Two shafts of one design cross the winch of a toy crane: the layshaft and the drum's shaft. That makes 40,000 a year.

Measured from the crane's middle plane, gears sit at ±40 mm, each with a hub 7.8 mm long. A retaining bush 3.8 mm long follows at 46.4 mm, on both ends of the layshaft and on one end of the drum's shaft, which may be shifted 4 mm that way.

Between the gears sit a bevel pinion and sleeve, or the loose drum. The shaft drives the drum only through two sprung noses, which lie in lengthwise grooves of the shaft and slip at 0.009 N m.

Gears and bushes have cross-shaped bores that pinch at 4.74 mm, with slots of 1.83 mm. The shaft turns directly in round 4.9 mm holes of plastic beams, at 27 to 133 rpm.

If a child holds one gear while the motor stalls, the shaft carries at most 0.18 N m. Children push it in by hand, through all these parts in turn.

Gears must be driven without keys or screws, and the same bar must run in a round hole. A cross section does both, and the grooves between its arms take the drum's noses: 4.78 mm over the tips, with arms of 1.8 mm. The tips run in the 4.9 mm beam holes with 0.12 mm of play, and are pinched by 0.04 mm in the gears.

I make it 95.6 mm long, twelve pitches less 0.2 mm at each end. Centred, it reaches 47.8 mm and fills most of the outer bushes.

Acetal runs dry against the beams. The cross has a torsion constant of about 15 mm⁴, so 0.18 N m gives 180 x 1.8 / 15 = 22 N/mm² in the arms, which acetal bears for a short stall.

It is injection moulded in two plates that part along two of the arms, and gated at one end. Both ends are bevelled to find the next bore.

CAD program (build123d, mm):

```python
"""Axle 12."""

from build123d import *

M = 8  # hole pitch
PLAY = 0.1  # at each end of a pin or sleeve, and twice this at each end of an axle
AXLE_D, AXLE_ARM = 4.78, 1.8  # the system's axle of 4.8, less its running clearance
CUT = Mode.SUBTRACT


def section(*points, plane=Plane.XZ):
    with BuildSketch(plane) as sketch:
        Polygon(*points, align=None)
    return sketch.sketch


def cross():
    """Section of the kit's cross axle."""
    with BuildSketch() as sketch:
        Rectangle(M, AXLE_ARM)
        Rectangle(AXLE_ARM, M)
        Circle(AXLE_D / 2, mode=Mode.INTERSECT)
    return sketch.sketch


pitches = 12

half, r = pitches * M / 2 - 2 * PLAY, AXLE_D / 2
with BuildPart() as rod:
    extrude(Plane.YZ * cross(), half, both=True)
    for side in (1, -1):  # lead-in
        revolve(section((side * half, r - 0.6), (side * half, r + 0.2), (side * (half - 0.8), r + 0.2), plane=Plane.XY), Axis.X, mode=CUT)

result = rod.part
```
